Cover the fan motor of a window robot and send its exhaust sideways, toward two track motors at left and right. 50,000 a year.

Datum: the fan's axis, x right, y forward, heights above the glass.

- Motor: a spinning bell, 35 mm across, from 30 to 45.5.
- Bracket: round wall, 37.6 mm outer radius, top face at 31, with screw holes at radius 43, at 45 degrees to the axes.
- Motor leads, 1.05 mm thick, leave by a notch in that wall, 3.8 mm wide with its floor at 25. It runs along a line at 115 degrees from +x that passes 8.2 mm from the axis, on the +x side. Keep them down and the notch shut.
- Pairs of wires up to 1.4 mm run fore and aft at x = ±28, height 39, and need holding.
- The cover's underside is at 50.8.

Warm, moist air passes through.

Air rises round the bell and must turn outward under a low ceiling. So the hood is a flat flange with a round tower, moulded in PC-ABS because it sits in the motor's warm air.

The tower's bore is 42 mm at the bottom, which leaves over 3 mm round the bell. Its roof starts at 48 mm, 2.5 mm above the bell, and ends at 49.6 mm, under the cover. Walls are 1.6 mm.

Two windows, 20 mm wide at the top and about 18 mm at their sills at 35 mm, face left and right. They also cut into the roof's edge, so the upper half of the mould can reach down through them and no slides are needed.

Four ears take the bracket's screws. A tongue, 3.4 mm wide, drops into the notch to 26.1 mm and leaves 1.1 mm for the leads. On the flange, a pair of fingers on each side holds the passing wires. Plain fingers 3.8 mm apart would not: two 1.4 mm wires side by side take 2.8 mm, so they would lie 1 mm loose in a gap that is open at the top. A wire that lifts out can reach the bell through a window. So the fingers have lips over the wires, from 40.5 mm to their tips at 42 mm. The gap narrows from 4 mm at the flange to 3.2 mm under the lips, and the lips leave a mouth of 0.8 mm, too narrow for even a 1 mm wire to lift out by itself.

The mouth is a V that guides the wires in, one at a time. A 1.4 mm wire bends each finger by 0.3 mm, 7.9 mm above the flange. The fingers are at most 1.8 mm thick there, so the strain is about 1.5 × 1.8 × 0.3 / 7.9² = 1.3%, which PC-ABS bears. A firm pull frees the wire again when the cover has to come off.

Under each pair the flange has an opening, 4.2 by 6 mm, through which the lower half of the mould forms the lips, again without slides. Some air escapes there, through 25 mm² beside a window's 250 mm². The wires lie across the opening and cannot drop through.

The part in CadQuery (millimetres):

```python
"""Fan hood."""

from math import radians, sqrt, tan
import cadquery as cq

DRAFT = 1.0
FINE_DRAFT = 0.5
WALL = 2.0
THIN_WALL = 1.6
LARGE_CLEAR = 3.2
LARGE_BOSS = 6.2
LEAD_IN = 0.3
CORNERS = [(1, 1), (-1, 1), (-1, -1), (1, -1)]
HOOD_CLIP = (28.0, -13.0)
CLIP_GAP = 4.2  # at the flange's underside; it narrows toward the lips
CLIP = (1.4, 5.0)
HOOD_CLIP_Z = 42.0
CLIP_LIP_Z, CLIP_MOUTH, CLIP_LEAN = 40.5, 0.8, 30.0  # the lips' underside, the mouth between them and the slope of its sides
CHAMBER_R, CHAMBER_Z, FAN_SCREW_R = 35.9, 23.0, 43.0
FAN_SCREWS = [(FAN_SCREW_R * sx / sqrt(2), FAN_SCREW_R * sy / sqrt(2)) for sx, sy in CORNERS]
BRACKET_Z = 31.0
TOWER_R, TOWER_Z, VENT_W, VENT_X, VENT_Z = 21.0, 48.0, 20.0, 16.0, 35.0
LANE_ANGLE, LANE_Y = 115, -8.2
LANE_W = 3.8
LANE_H = 1.1
FAN_MOTOR_Z = CHAMBER_Z + WALL


def level(z):
    return cq.Workplane("XY", origin=(0, 0, z))


def rounded(plane, places, width, length, radius):
    """Rounded rectangles, centred on the places."""
    return plane.pushPoints(places).rect(width - 2 * radius, length - 2 * radius).offset2D(radius)


def turned(profile):
    """A solid of revolution about z from (radius, z) corners."""
    return cq.Workplane("XZ").polyline(profile).close().revolve(360, (0, 0, 0), (0, 1, 0))


# the round flange of the hood, with four screw ears
hood = level(BRACKET_Z).circle(CHAMBER_R + THIN_WALL).extrude(THIN_WALL)
ears = (
    level(BRACKET_Z)
    .polarArray(FAN_SCREW_R - 3, 45, 360, 4)
    .slot2D(6 + LARGE_BOSS + 0.4, LARGE_BOSS + 0.4)
    .extrude(THIN_WALL)
)
tower = level(BRACKET_Z).circle(TOWER_R + THIN_WALL).extrude(TOWER_Z + THIN_WALL - BRACKET_Z, taper=DRAFT)
hood = hood.union(ears).union(tower)

lead = 2 * LEAD_IN
bore = turned([
    (0, BRACKET_Z),
    (TOWER_R + lead, BRACKET_Z),
    (TOWER_R, BRACKET_Z + lead),
    (TOWER_R - (TOWER_Z - BRACKET_Z) * tan(radians(DRAFT)), TOWER_Z),
    (0, TOWER_Z),
])
screw_holes = level(BRACKET_Z).pushPoints(FAN_SCREWS).circle(LARGE_CLEAR / 2).extrude(THIN_WALL)
hood = hood.cut(bore).cut(screw_holes)

# fingers with lips over the wires; the gap goes through the flange, so the lower half of the mould forms the lips' undersides
clip_places = [(side * HOOD_CLIP[0], HOOD_CLIP[1]) for side in (1, -1)]
clips = rounded(level(BRACKET_Z + THIN_WALL), clip_places, CLIP_GAP + 2 * CLIP[0], CLIP[1], 0.5).extrude(
    HOOD_CLIP_Z - BRACKET_Z - THIN_WALL, taper=FINE_DRAFT
)
mouth_top = CLIP_MOUTH + 2 * (HOOD_CLIP_Z - CLIP_LIP_Z) * tan(radians(CLIP_LEAN))
gaps = (
    level(BRACKET_Z)
    .pushPoints(clip_places)
    .rect(CLIP_GAP, CLIP[1] + 1)
    .extrude(CLIP_LIP_Z - BRACKET_Z, taper=3)
)
mouths = (
    level(HOOD_CLIP_Z)
    .pushPoints(clip_places)
    .rect(mouth_top, CLIP[1] + 3)
    .extrude(HOOD_CLIP_Z - CLIP_LIP_Z, taper=CLIP_LEAN)
    .mirror("XY", (0, 0, HOOD_CLIP_Z))
)
hood = hood.union(clips).cut(gaps).cut(mouths)

# a tongue fills the bracket's notch and holds the phase leads down
tongue_z = FAN_MOTOR_Z + LANE_H
slope = (BRACKET_Z - tongue_z) * tan(radians(DRAFT))
inner_r, outer_r = CHAMBER_R, CHAMBER_R + THIN_WALL - 0.1
y0, y1 = LANE_Y - LANE_W / 2 + 0.2, LANE_Y + LANE_W / 2 - 0.2
ring = turned([
    (inner_r, BRACKET_Z),
    (outer_r, BRACKET_Z),
    (outer_r - slope, tongue_z),
    (inner_r + slope, tongue_z),
])
lane = (
    cq.Workplane("YZ")
    .polyline([(y0, BRACKET_Z), (y1, BRACKET_Z), (y1 - slope, tongue_z), (y0 + slope, tongue_z)])
    .close()
    .extrude(FAN_SCREW_R)
)
tongue = ring.intersect(lane).rotate((0, 0, 0), (0, 0, 1), LANE_ANGLE)
hood = hood.union(tongue)

window_places = [(side * (VENT_X + TOWER_R + 6) / 2, 0) for side in (1, -1)]
windows = (
    rounded(level(TOWER_Z + WALL), window_places, TOWER_R + 6 - VENT_X, VENT_W, 2)
    .extrude(TOWER_Z + WALL - VENT_Z, taper=3)
    .mirror("XY", (0, 0, TOWER_Z + WALL))
)
hood = hood.cut(windows)

result = hood
```
